Wet floors are normal in restaurants, and the drive wheels of our robot throw that water about. Design the cover that keeps it off the circuit boards and the wheel's guide posts; 300 a year.

Zero is the floor plate's top face, under the wheel's centre. The tyre is 170 by 46, its axis 41 up, moving 10 up and down. Inboard, the sliding carrier begins at 29. The motor's hub, 44 across, passes toward it. The plate's wheel opening ends 88 ahead and behind, and M4 threads lie 102 ahead and behind, at 15 inboard and 17 outboard. A rubber flange 5 high covers the plate from 27 outboard. The body shell's inside is 39 outboard beside the wheel's ends. Another plate hangs at 160.

The wheel is removed downward, with the cover staying in place. Apart from spray and shaking, nothing loads it.

Only 6 mm separates tyre and carrier, so the wall between them must be thin. I fold the housing from 1 mm DC01 and powder coat it, since it lives in spray.

The inboard wall stands from 26 to 27, which leaves 3 to the tyre and 2 to the carrier. Two ends and a roof fold from it. The side toward the shell stays open, and so does the bottom, where water drains and the wheel drops out. The roof's underside is at 143, which is 7 above the tyre at full bump, and the ends keep the same 7.

A slot 50 wide, open below, lets the hub in. It reaches up to 76, so the hub still has 3 of air at the top of its travel. The roof lies over the ends with a gap of 0.3, so no corner needs welding. The feet turn outward to the four threads and stop short of the rubber, and the ends step 7 up to pass over it.

The model, in CadQuery:

```python
"""Wheel housing. A folded box over the tyre: it keeps what the tread throws from the boards and the guide posts, and drains through the wheel's opening.

x runs outboard from the robot's middle and z up from the ground, so the brief's zero lies at x = 195, y = 0, z = 44.
"""

import cadquery as cq

CLEAR = {3: 3.4, 4: 4.5, 5: 5.5, 6: 6.6, 8: 9}  # clearance holes
FLOOR_Z = 38
STEEL_T = 6
FLOOR_TOP = FLOOR_Z + STEEL_T
WHEEL_D = 170
AXLE_Z = WHEEL_D / 2
TRAVEL = 10
HOUSING_T, HOUSING_R, HOUSING_RELIEF, HOUSING_GAP = 1, 1, 1.5, 0.3
HOUSING_IN, HOUSING_OUT, HOUSING_Y, HOUSING_TOP, HUB_SLOT = 168, 232, 93, 188, 50
HOUSING_FOOT_X, HOUSING_FOOT_Y, HOUSING_STEP, HOUSING_HOLES = 221, 109, 7, [(x, y) for x in (180, 212) for y in (-102, 102)]

HOUSING_BEND = HOUSING_T + HOUSING_R
HOUSING_LOW, HOUSING_LAP = FLOOR_TOP + HOUSING_BEND, HOUSING_IN + HOUSING_BEND + HOUSING_RELIEF

half, relief = HOUSING_T / 2, HOUSING_BEND + HOUSING_RELIEF
wall, end, roof, sole = HOUSING_IN + half, HOUSING_Y - half, HOUSING_TOP - half, FLOOR_TOP + half

# where the flats meet the bends
bend_x, bend_y, bend_z = HOUSING_IN + HOUSING_BEND, HOUSING_Y - HOUSING_BEND, HOUSING_TOP - HOUSING_BEND
wall_in, end_in, roof_in = HOUSING_IN + HOUSING_T, HOUSING_Y - HOUSING_T, HOUSING_TOP - HOUSING_T

# the wall and both ends
sides = (
    cq.Workplane("XY", origin=(0, 0, HOUSING_LOW))
    .moveTo(HOUSING_OUT, -HOUSING_Y)
    .lineTo(bend_x, -HOUSING_Y)
    .tangentArcPoint((HOUSING_IN, -bend_y), relative=False)
    .lineTo(HOUSING_IN, bend_y)
    .tangentArcPoint((bend_x, HOUSING_Y), relative=False)
    .lineTo(HOUSING_OUT, HOUSING_Y)
    .lineTo(HOUSING_OUT, end_in)
    .lineTo(bend_x, end_in)
    .tangentArcPoint((wall_in, bend_y), relative=False)
    .lineTo(wall_in, -bend_y)
    .tangentArcPoint((bend_x, -end_in), relative=False)
    .lineTo(HOUSING_OUT, -end_in)
    .close()
    .extrude(HOUSING_TOP - relief - HOUSING_LOW)
)

# the wall folded into the roof
top = (
    cq.Workplane("XZ")
    .moveTo(HOUSING_IN, HOUSING_LOW)
    .lineTo(HOUSING_IN, bend_z)
    .tangentArcPoint((bend_x, HOUSING_TOP), relative=False)
    .lineTo(HOUSING_OUT, HOUSING_TOP)
    .lineTo(HOUSING_OUT, roof_in)
    .lineTo(bend_x, roof_in)
    .tangentArcPoint((wall_in, bend_z), relative=False)
    .lineTo(wall_in, HOUSING_LOW)
    .close()
    .extrude(HOUSING_Y - relief, both=True)
)

# the roof laps over both ends
lap = (
    cq.Workplane("YZ", origin=(HOUSING_LAP, 0, 0))
    .center(0, roof)
    .rect(2 * HOUSING_Y, HOUSING_T)
    .extrude(HOUSING_OUT - HOUSING_LAP)
)
end_tops = (
    cq.Workplane("YZ", origin=(HOUSING_LAP, 0, 0))
    .pushPoints([(y, HOUSING_TOP - HOUSING_T - HOUSING_GAP - relief / 2) for y in (-end, end)])
    .rect(HOUSING_T, relief)
    .extrude(HOUSING_OUT - HOUSING_LAP)
)

# a foot folded out from each end
foot = (
    cq.Workplane("YZ", origin=(HOUSING_LAP, 0, 0))
    .moveTo(end_in, HOUSING_LOW + 1)
    .lineTo(end_in, HOUSING_LOW)
    .tangentArcPoint((end_in + HOUSING_BEND, FLOOR_TOP), relative=False)
    .lineTo(HOUSING_FOOT_Y, FLOOR_TOP)
    .lineTo(HOUSING_FOOT_Y, FLOOR_TOP + HOUSING_T)
    .lineTo(end_in + HOUSING_BEND, FLOOR_TOP + HOUSING_T)
    .tangentArcPoint((HOUSING_Y, HOUSING_LOW), relative=False)
    .lineTo(HOUSING_Y, HOUSING_LOW + 1)
    .close()
    .extrude(HOUSING_FOOT_X - HOUSING_LAP)
)

# a step over the rubber flange
step = cq.Workplane("XY", origin=(HOUSING_FOOT_X, 0, FLOOR_TOP)).box(
    HOUSING_OUT, 2 * HOUSING_Y, HOUSING_STEP, centered=(False, True, False)
)

# the hub's way in, and its travel
hub_slot = (
    cq.Workplane("YZ", origin=(wall, 0, 0))
    .slot2D(2 * (AXLE_Z + TRAVEL) + HUB_SLOT, HUB_SLOT, 90)
    .extrude(HOUSING_T, both=True)
)

holes = (
    cq.Workplane("XY", origin=(0, 0, sole))
    .pushPoints(HOUSING_HOLES)
    .circle(CLEAR[4] / 2)
    .extrude(HOUSING_T, both=True)
)

result = (
    sides.union(top)
    .union(lap)
    .union(end_tops)
    .union(foot)
    .union(foot.mirror("XZ"))
    .cut(step)
    .cut(hub_slot)
    .cut(holes)
)
```
